The alternator of our generator set is a round steel barrel, and it has to stand on two flat foot rails. Two identical supports, one behind the other, make the connection.

Measure from the shaft's axis, in mm. The barrel is 780 across. The rails are 120 wide and 25 thick, centred 390 to each side, with their tops 370 below the axis. Rubber mounts under the rails reach inward to 300 from the middle. The base's top is 470 below the axis. Barrel and rails are mild steel.

A dead short at the terminals is the worst case. The two supports then share 15 kN m of torque, and one rail may push up with 16 kN at a support.

Each support also needs a place for an earthing cable, on the cabinet's side and above the rail: a lug 3 thick, under an M12 x 20 bolt, with no nut behind. The yearly number is 120.

The load runs from a round barrel to two flat rails, all in one plane, so an upright plate can carry it. I cut it by laser from 20 mm S235, tap it, weld it to barrel and rails, and paint it.

Its arms reach up to 60 mm below the axis and embrace 162 degrees of the barrel. That gives a seam of about 1,100 mm. The short circuit's 15 kN m at 390 mm radius is 19 kN for each plate, or 17 N per mm of seam.

Beside the rail, at 290 from the middle, the plate is 109 mm deep. There, 16 kN with a lever of 100 mm gives 40 N/mm². Between the rails the plate goes down to 440 mm below the axis. This leaves 50 mm of depth under the barrel to join both sides, and 30 mm above the base.

The earth bolt has a tapped M12 hole 55 mm above the rail. Of the bolt, 17 mm enter the 20 mm plate, so it needs no nut. Paint under the lug would insulate it, so I mask the thread and a spot 40 mm across round it before painting, and the lug lies on bare steel.

CAD program (CadQuery, mm):

```python
"""Cradle."""

import cadquery as cq

BASE_H = 330
MOUNT_H = 75
AXIS_Z = 800
BARREL_R = 390
CRADLE_T = 20
FOOT_T = 25
FOOT_Z = BASE_H + MOUNT_H - AXIS_Z


def both_sides(half):
    """An outline from its right half."""
    return [*half, *((-y, z) for y, z in reversed(half))]


CRADLE_EARTH = (-395, -315)

sole = FOOT_Z + FOOT_T

plate = (
    cq.Workplane("YZ")
    .polyline(both_sides([(250, -440), (290, sole), (425, sole), (400, -60)]))
    .close()
    .extrude(CRADLE_T / 2, both=True)
    .edges("|X and >Z")
    .fillet(10)
)
barrel = cq.Workplane("YZ").circle(BARREL_R).extrude(CRADLE_T, both=True)
earth_hole = cq.Workplane("YZ").pushPoints([CRADLE_EARTH]).circle(12 / 2).extrude(CRADLE_T, both=True)

result = plate.cut(barrel).cut(earth_hole)
```
